Eleven steel plates that split a breaker's arc need a side wall on each hand, to hold them apart and shield the plastic case.

Datum: the wall's lower rear corner. The plates are 0.8 mm thick and 17 mm high, at a pitch of 1.8 mm. The first begins 1.1 mm from the rear, and the last ends 19.9 mm from it. Each has a side tab 7.08 mm high, starting just under 4 mm above the lower edge, which has to grip in the wall. Between the plates' edges and the case there is 1.15 mm.

The wall must insulate between neighbouring plates and stand the short heat of an arc without turning to a conducting char. Plates and walls are pressed together before they go into the case. Volume is 1.6 million a year.

Vulcanised fibre suits an arc: it gives off gas that cools it, where many plastics would melt or carbonise. It comes as sheet and can be punched, so the wall is a flat blank.

It is 1 mm thick, which leaves 0.15 mm to the case. It measures 21 × 17 mm, covering the plates' full height and 1.1 mm beyond the first and last.

Eleven slots, 0.8 mm wide and 7 mm high, start 4 mm above the lower edge. The tabs are 0.08 mm taller than the slots and so grip by a light press. Between slots there remain webs of 1 mm, as wide as the sheet is thick, which is about as narrow as I would punch fibre.

The outline and slots are symmetrical from rear to front, so the same piece serves on either side.

The part in FreeCAD (millimetres):

```python
"""Chute cheek."""

import FreeCAD as App
import Part
from FreeCAD import Vector

PLATES, PLATE_T, PLATE_PITCH, PLATE_U, CHUTE_Z = 11, 0.8, 1.8, 4.8, (22, 39)
TAB_Z = (4, 11)
LINER_T = 1
LINER_U = (3.7, 24.7)


def box(u0, u1, z0, z1):
    """A block as thick as the liner, centred on x = 0, with u running along -y."""
    return Part.makeBox(LINER_T, u1 - u0, z1 - z0, Vector(-LINER_T / 2, -u1, z0))


cheek = box(0, LINER_U[1] - LINER_U[0], 0, CHUTE_Z[1] - CHUTE_Z[0])
slots = []
for k in range(PLATES):
    u = PLATE_U - LINER_U[0] + k * PLATE_PITCH
    slots.append(box(u, u + PLATE_T, *TAB_Z))

result = cheek.cut(Part.makeCompound(slots))
Part.show(result)
```
